The top of a pool cleaner's hose barrel must unscrew by hand, to free the hose swivel and its bushes. This is that removable top.

Datum: the barrel's end face, distances outward.

- Barrel: 54.3 mm bore at its mouth. Inside it, thread segments of 4 mm pitch and 51.2 mm inner diameter start about 13 mm down and run for two turns: to each turn two opposite segments of 80°, centred under the notches. Two notches, opposite each other at the mouth, reach 27.65 mm radius.
- Bush to be held: 44.8 mm outside, its upper end at 20.5 mm.
- The swivel, 40 mm across, turns through the top.
- Outline continues the barrel's: radius 29.8 mm at the face, 24.8 mm at 23 mm.
- Hose pull: 100 N outward.
- It must not work loose under ten jolts a second.
- Wet hands, full sun, chlorine.
- 40,000 a year.

The pull sets the load path: the bush pushes on a 2.5 mm lip at the top, and a thread passes the load to the barrel. The thread is 53.6 mm across with two turns. It overlaps the barrel's segments by 1.2 mm, about 176 mm² in all, so 100 N gives 0.57 MPa.

To stop it turning back, two pips stand 0.35 mm proud of the barrel's bore. They squeeze past it and click into the notches when the cap is home.

The lip's hole is 41.2 mm, so the swivel turns in the bush and not against the cap. The bore below is 45 mm at the bush and widens downward, for the core.

Outside, 30 flutes give grip. They run out at the narrow end, so the cavity draws off straight. Two slides form the thread and pips. It is injection moulded in ASA, for sun.

The flutes also core out the band. With grooves only 1.4 mm deep it would be too thick to mould well: up to 6.9 mm at its foot, against 2.3 mm under the thread, so it would cool slowly, sink and hold voids. So the flutes' floor lies at 25.5 mm radius at the foot and 25 mm at the top, and they are 3 mm wide at the foot and 3.4 mm at the top. That leaves a wall of 2.7 mm and ribs of 2 to 3 mm.

One short ring stays thicker, 4.2 mm, where the cap enters the barrel's mouth. A sink there is out of sight, but the first mouldings must show that the pips keep their 0.35 mm.

CAD program (CadQuery, mm):

```python
"""Swivel cap. The barrel's upper ribbed band. z runs outward, and the barrel's end face lies at z = 370. It screws in until its two pips click home; with it off, the swivel and both bushes draw out."""

import math
import cadquery as cq

WALL = 2.5
DRAFT = 1
PLAY = 0.3
BARREL = [(290, 25.3), (342, 32), (393, 24.8)]
END_ROUND = 2.5
CAP_AT = 370
LINE_R = 0.5
SLOTS_ROUND = 30
CAP_FLUTES = 372.5
FLUTE_FLOOR, FLUTE_W = (25.5, 25), (3, 3.4)  # radius of the floor and width, each at the foot and at the top
THREAD_PITCH, THREAD_CREST, THREAD_FLANK = 4, 1, 23
CAP_THREAD = (355.5, 25.3, 26.8, 2)
CLICK = 0.35
BUSH_R = 22.4
BUSH_PLAY = 0.15
CAP_FROM, CAP_PILOT_R, CAP_PIP_R = 353.5, 27, 1.2
JOURNAL_R = 20
CAP_LIP_AT = BARREL[-1][0] - WALL


def tan(angle):
    return math.tan(math.radians(angle))


ABOUT_Z = cq.Plane((0, 0, 0), (0, 0, 1), (0, -1, 0))  # x along, in a round piece's own frame


def radius_at(outline, along):
    """The radius of a three-point outline."""
    arc = cq.Edge.makeThreePointArc(*[cq.Vector(x, y, 0) for x, y in outline])
    centre = arc.arcCenter()
    return centre.y + math.sqrt(arc.radius() ** 2 - (along - centre.x) ** 2)


def round_piece(points):
    """A round piece about z, from points (along, radius)."""
    return cq.Workplane(ABOUT_Z).polyline(points).close().revolve(360, (0, 0, 0), (1, 0, 0))


def thread_half(thread, radius):
    """Half the thickness of an outside thread."""
    return THREAD_CREST / 2 + (thread[2] - radius) * tan(THREAD_FLANK)


def outside_thread(thread):
    root, crest = thread[1] - 0.3, thread[2]
    ridge = [(root, -thread_half(thread, root)), (crest, -THREAD_CREST / 2), (crest, THREAD_CREST / 2), (root, thread_half(thread, root))]
    helix = cq.Wire.makeHelix(THREAD_PITCH, THREAD_PITCH, thread[1])
    turn = cq.Workplane("XZ").polyline(ridge).close().sweep(helix, isFrenet=True)
    return cq.Workplane().newObject([turn.translate((0, 0, thread[0] + THREAD_PITCH * k)).val() for k in range(thread[3])])


def bulge(outline, first):
    """The form of the barrel about z, from first to the outline's end, with that end rounded."""
    last = outline[-1][0]
    profile = (
        cq.Sketch()
        .arc(*[(along, radius_at(outline, along)) for along in (first, (first + last) / 2, last)])
        .segment((last, 0))
        .segment((first, 0))
        .close()
        .assemble()
        .vertices(">XY")
        .fillet(END_ROUND)
        .reset()
    )
    return cq.Workplane(ABOUT_Z).placeSketch(profile).revolve(360, (0, 0, 0), (1, 0, 0))


def flutes(outline, first):
    """Finger grooves all round, from first to the outline's end. They core the band out to an even wall."""
    last, clear = outline[-1][0] + 0.5, radius_at(outline, first) + 1
    flute = cq.Solid.makeLoft([
        cq.Wire.makePolygon(
            [cq.Vector(floor, -wide / 2, along), cq.Vector(clear, -wide / 2, along), cq.Vector(clear, wide / 2, along), cq.Vector(floor, wide / 2, along)],
            close=True,
        )
        for along, floor, wide in zip((first, last), FLUTE_FLOOR, FLUTE_W)
    ])
    return cq.Workplane().newObject(
        [flute.rotate(cq.Vector(0, 0, 0), cq.Vector(0, 0, 1), 360 * k / SLOTS_ROUND) for k in range(SLOTS_ROUND)]
    )


def cap_bore():
    """The room in the swivel cap, from its lip down."""
    seat = BUSH_R + BUSH_PLAY / 2
    mouth = seat + (CAP_LIP_AT - CAP_FROM) * tan(DRAFT)
    return [(BARREL[-1][0], JOURNAL_R + 2 * PLAY), (CAP_LIP_AT, JOURNAL_R + 2 * PLAY), (CAP_LIP_AT, seat), (CAP_FROM + 0.6, mouth), (CAP_FROM, mouth + 0.5)]


root, pilot = CAP_THREAD[1], CAP_AT - WALL
part = bulge(BARREL, CAP_AT).edges("<Z").chamfer(LINE_R)
part = part.cut(flutes(BARREL, CAP_FLUTES))
part = part.union(round_piece([(CAP_FROM, 0), (CAP_FROM, root - 0.5), (CAP_FROM + 0.5, root), (pilot - 0.5, root), (pilot + 0.3, CAP_PILOT_R), (CAP_AT, CAP_PILOT_R), (CAP_AT, 0)]))
part = part.union(outside_thread(CAP_THREAD))
pip = round_piece([(pilot + 0.4, 0), (pilot + 0.4, CAP_PIP_R - 0.6), (pilot + 1.2, CAP_PIP_R), (CAP_AT, CAP_PIP_R), (CAP_AT, 0)])
for side in (1, -1):
    part = part.union(pip.translate((0, side * (CAP_PILOT_R + BUSH_PLAY + CLICK - CAP_PIP_R), 0)))
part = part.cut(round_piece([(BARREL[-1][0], 0), *cap_bore(), (CAP_FROM, 0)]))

result = part
```
